The cover hides the drives and electronics of a benchtop plate stacker. It must come off forwards while the machine stays bolted to its reader. x from the middle, y towards the reader, z from the bench, in mm.
- Reader face at y 71.5; the rear stays open.
- Chassis base: underside z 9, edges x ±166, front y -80. Four ears with M4 threads, outer faces x ±173, at y -40 and 35, z 24.5.
- Floor plate: top z 187, edges x ±168.5, front y -82. A coloured band stands on it, outer face x ±171, front y -88.5 at the corners and -95 in the middle.
- A drip hood reaches y -97 at z 171, over x ±90; what it sheds must run out below.
- Room: 400 wide, forward to y -138.
- Wiped with ethanol; 150 a year.

At 150 a year a shell this large does not pay for a steel injection tool. It is vacuum cast in polyurethane, with 4 mm walls, and painted. Top and back are open, so the mould's core can leave.

The upper edge ends at z 186.2, just below the band, which hides the joint. From there a brow slopes outward at 54 degrees. It makes room for the hood and, along the front, carries wiping liquid away from the joint. At the sides such a brow, 4 mm thick and clear of the floor plate, would start 3.5 mm outside the band, and liquid on the flat edge between them could creep into the 0.8 mm joint. So the upper edge of each side falls from x ±171 at z 186.2 to x ±177 at z 182.5 instead. This thins the wall to 1.2 mm at its lip, which lies under the band; by z 181 it is 4 mm again. Below it the sides stand at x ±177, and the front bows to y -115 in the middle.

At the foot a 4 mm rim turns inward and slides under the chassis, overlapping its sides by 5 mm. The rim holds the lower edge, so two M4 screws in each side are enough, and the cover draws off forwards. Along the front the rim stops 4 mm short of the chassis, and the hood's water leaves through that gap.

The part in CadQuery (millimetres):

```python
"""Cover."""

import cadquery as cq
from math import radians, sin, tan

DECK_FRONT = -90
DECK_BOW = 6.5
FLOOR_Z = 187
FLOOR_BACK = 71.5
COVER_X, COVER_FRONT, COVER_BOW, COVER_T, COVER_R, COVER_Z, COVER_SLOPE, BROW_X, RIM_X = 177, -94.5, 20.5, 4, 8, 5, 54, 174.5, 161
BASE_Z = COVER_Z + COVER_T
BASE_FRONT = -80
COVER_SCREWS = [(-40, 24.5), (35, 24.5)]
BAND_X, EDGE_FALL = 171, 3.7  # the sides' upper edge falls this far from the band's face to the cover's side


def bow_front(z, x, front, bow, back):
    return (
        cq.Workplane("XY", origin=(0, 0, z))
        .moveTo(-x, front)
        .threePointArc((0, front - bow), (x, front))
        .lineTo(x, back)
        .lineTo(-x, back)
        .close()
    )


COVER_TOP = FLOOR_Z - 0.8


def cover_body(inset):
    """The bowed shell, with a brow that slopes down from the foot of the band."""
    run, thick = 1 / tan(radians(COVER_SLOPE)), inset / sin(radians(COVER_SLOPE))
    sections = []
    for z in (COVER_TOP + inset, COVER_Z):
        out = (COVER_TOP - z) * run - thick
        sections.append(bow_front(z, BROW_X + out, DECK_FRONT + 1 - out, DECK_BOW, 100).val())
    walls = bow_front(
        COVER_Z + inset, COVER_X - inset, COVER_FRONT + inset, COVER_BOW, FLOOR_BACK + inset
    ).extrude(COVER_TOP)
    return (
        cq.Workplane(obj=cq.Solid.makeLoft(sections))
        .intersect(walls)
        .edges("%BSPLINE").edges("<Y").fillet(COVER_R - inset)
        .edges("|Z").edges("<Y").fillet(COVER_R - inset)
        .faces("<Z").edges("not >Y").fillet(5 - inset)
    )


# the rim slides under the chassis and leaves a drain along its front
opening = (
    cq.Workplane("XY", origin=(0, BASE_FRONT - 4, 0))
    .box(2 * RIM_X, 100 - (BASE_FRONT - 4), BASE_Z, centered=(True, False, False))
    .edges("|Z").fillet(10)
)
screws = cq.Workplane("YZ").pushPoints(COVER_SCREWS).circle(5 / 2).extrude(2 * COVER_X, both=True)

# the sides' upper edge sheds liquid from the band's face outward; cut from outside only, as the floor plate is close inside
edge_run = COVER_X - BAND_X
side_edge = (
    cq.Workplane("XZ")
    .polyline([
        (BAND_X - edge_run, COVER_TOP + EDGE_FALL),
        (COVER_X + edge_run, COVER_TOP - 2 * EDGE_FALL),
        (COVER_X + edge_run, COVER_TOP + EDGE_FALL),
    ])
    .close()
    .extrude(200, both=True)
)

result = cover_body(0).cut(cover_body(COVER_T)).cut(opening).cut(screws).cut(side_edge).cut(side_edge.mirror("YZ"))
```
